- Job: the protective-earth contact in a servo motor's power socket. It must make before the five power contacts and break after them.
- Heights are from the shaft axis, depths rearward from the connection board's rear face.
- Plug: a spring contact for a 2 x 0.6 mm blade, centred at depth 4.4. The power contacts end at height 36.9.
- Board: 1.6 mm thick, with a 1.5 mm plated hole at height 25.6, soldered.
- The blade is held in a plastic floor between heights 28 and 29.6.
- A bracket passes over it in assembly and leaves room to height 37.6.
- Current: only leakage in service; up to 16.9 A from the drive in a fault.
- One per motor, 60,000 a year.

The contact turns a right angle between plug and board, which is one bend in a strip. It is stamped and bent from 0.6 mm brass C260, and gold-plated for a low, lasting contact resistance.

- The top stands at height 37.4. That is 0.5 mm above the power contacts, so earth makes first, and still under the bracket's path.
- The blade is 2 mm wide with its top corners rounded to 0.8 mm, to enter the spring contact.
- The tail runs 6.9 mm forward from the blade's rear face and comes out 0.6 mm beyond the board, enough to see a solder fillet.
- It narrows to 1.2 mm. Its diagonal of 1.34 mm then passes the 1.5 mm hole.
- That neck has 0.72 mm², so 16.9 A means 23 A/mm², acceptable for the short time of a fault.
- The inner bend radius equals the thickness, which brass takes without cracking.

The part in CadQuery (millimetres):

```python
"""Earth blade.

The tail runs forward along y and the blade stands up along z: z = 0 is at height 25.3, and y = 0, the blade's rear face, at depth 4.7.
RING_BOARD_Z (the board's front face) and BLADE_Z (the blade's middle) are places along the shaft from the motor's flange face, negative to the rear.
"""

import cadquery as cq

RING_BOARD_Z = -64
BLADE_W = 2
BLADE_T = 0.6
BLADE_Z = -70
EARTH_BLADE_TOP = 37.4
BLADE_TIP_R, BLADE_BEND_R, BLADE_NECK = 0.8, 0.6, 2.5
BLADE_TAIL_W, BLADE_TAIL_Y, BLADE_TAIL_OUT = 1.2, 25.6, 0.6  # the tails meet the board below the socket, open to the iron
BLADE_TAIL = RING_BOARD_Z + BLADE_TAIL_OUT - BLADE_Z + BLADE_T / 2

top = EARTH_BLADE_TOP

height = top - BLADE_TAIL_Y + BLADE_T / 2
bend = BLADE_BEND_R + BLADE_T
blade = (
    cq.Workplane("YZ")
    .moveTo(bend, 0)
    .lineTo(BLADE_TAIL, 0)
    .lineTo(BLADE_TAIL, BLADE_T)
    .lineTo(bend, BLADE_T)
    .tangentArcPoint((BLADE_T, bend), relative=False)
    .lineTo(BLADE_T, height)
    .lineTo(0, height)
    .lineTo(0, bend)
    .tangentArcPoint((bend, 0), relative=False)
    .close()
    .extrude(BLADE_W / 2, both=True)
    .edges("|Y")
    .edges(">Z")
    .fillet(BLADE_TIP_R)
)

# the tail narrows for the board's hole
notches = (
    cq.Workplane("XY")
    .pushPoints([(side * (BLADE_TAIL_W + BLADE_W) / 2, BLADE_NECK + BLADE_TAIL / 2) for side in (-1, 1)])
    .rect(BLADE_W, BLADE_TAIL)
    .extrude(BLADE_T)
    .edges("|Z")
    .fillet(BLADE_T / 2)
)

result = blade.cut(notches)
```
